- Holds the removable sloping cover at the tail of a low towing vehicle.
- The cover is 3 mm thick and falls at 21°. Datum: on its underside, square below the middle of the crease in its top face where the slope starts; u runs down the slope, v across.
- Cover screws: M4 × 8 countersunk at (12, 0), (12, ±193), (54, ±193) and (93, 0).
- Steel side walls stand at v ±202. The corners of the tail cut in from (77, ±202) to (107, ±174), and the tail wall closes the end at u 107.
- With the cover off, a fitter must reach the cables below.
- It bears the cover and a leaning hand; the unit is rented out, so the cover comes off often.
- Required: 200 a year.

Six screws that are undone often need good threads, and a fitter needs a way past them. So this is a flat frame rather than a plate or a set of loose tabs: all six holes keep their places when it is welded between the side walls.

It is laser-cut from 4 mm S235. The M4 threads are tapped straight into it, with 5.7 pitches in the thickness. An 8 mm screw passes the 3 mm cover and fills them.

The frame runs from u 2 to 100 and is 404 mm wide. From u 74 its corners taper to ±177, which keeps them clear of the tail's cut corners. The opening is 62 × 356 mm with 20 mm corner radii. It leaves 24 mm at the sides, where four of the screws sit, 20 mm at the top and 16 mm at the bottom.

The part in build123d (millimetres):

```python
"""Tail ledge, drawn in its place on the vehicle: x forward, z up, origin on the floor under the drive axle.

The brief's datum lies at x -533.9, z 282.2: the origin of the plane "under", on the cover's underside. SLOPE is the cover's top face.
"""

import math
from build123d import *

WALL = 3
HALF = 205
INNER = HALF - WALL
DECK_Z = 285
CREASE_X = -535
TAIL_SLOPE = 21
LEDGE_T = 4
LEDGE_RUN = 100
COVER_SCREWS = [(12, -193), (12, 0), (12, 193), (54, -193), (54, 193), (93, 0)]
HANGING = (Align.CENTER, Align.CENTER, Align.MAX)
SLOPE = Plane((CREASE_X, 0, DECK_Z), (-math.cos(math.radians(TAIL_SLOPE)), 0, -math.sin(math.radians(TAIL_SLOPE))),
              (-math.sin(math.radians(TAIL_SLOPE)), 0, math.cos(math.radians(TAIL_SLOPE))))
COVER_SCREW_AT = [Location(SLOPE) * Pos(u, v) for u, v in COVER_SCREWS]


def drill(places, d, depth=25):
    """Plain holes that run down from the places."""
    with Locations(*places):
        Cylinder(d / 2, depth, align=HANGING, mode=Mode.SUBTRACT)


def window(place, size, r=1, depth=25):
    """A rectangular opening that runs down from the place."""
    with BuildSketch(Plane(place)) as opening:
        RectangleRounded(*size, r)
    extrude(opening.sketch, -depth, mode=Mode.SUBTRACT)


def shape(points, plane=Plane.XY, rounds=None):
    """A polygon on a plane; rounds gives radii to some of its corners, by their numbers."""
    with BuildSketch(plane) as sketch:
        with BuildLine():
            Polyline(*points, close=True)
        make_face()
        for k, r in (rounds or {}).items():
            fillet(sketch.vertices().sort_by_distance(Vector(*points[k]))[0], r)
    return sketch.sketch


under = SLOPE.offset(-WALL)
side = [(2, INNER), (74, INNER), (LEDGE_RUN, INNER - 25)]
with BuildPart() as ledge:
    extrude(shape(side + [(u, -v) for u, v in side[::-1]], under), LEDGE_T, dir=-SLOPE.z_dir)
    window(Location(under) * Pos(53, 0), (62, 356), 20)
    drill(COVER_SCREW_AT, 4)

result = ledge.part
```
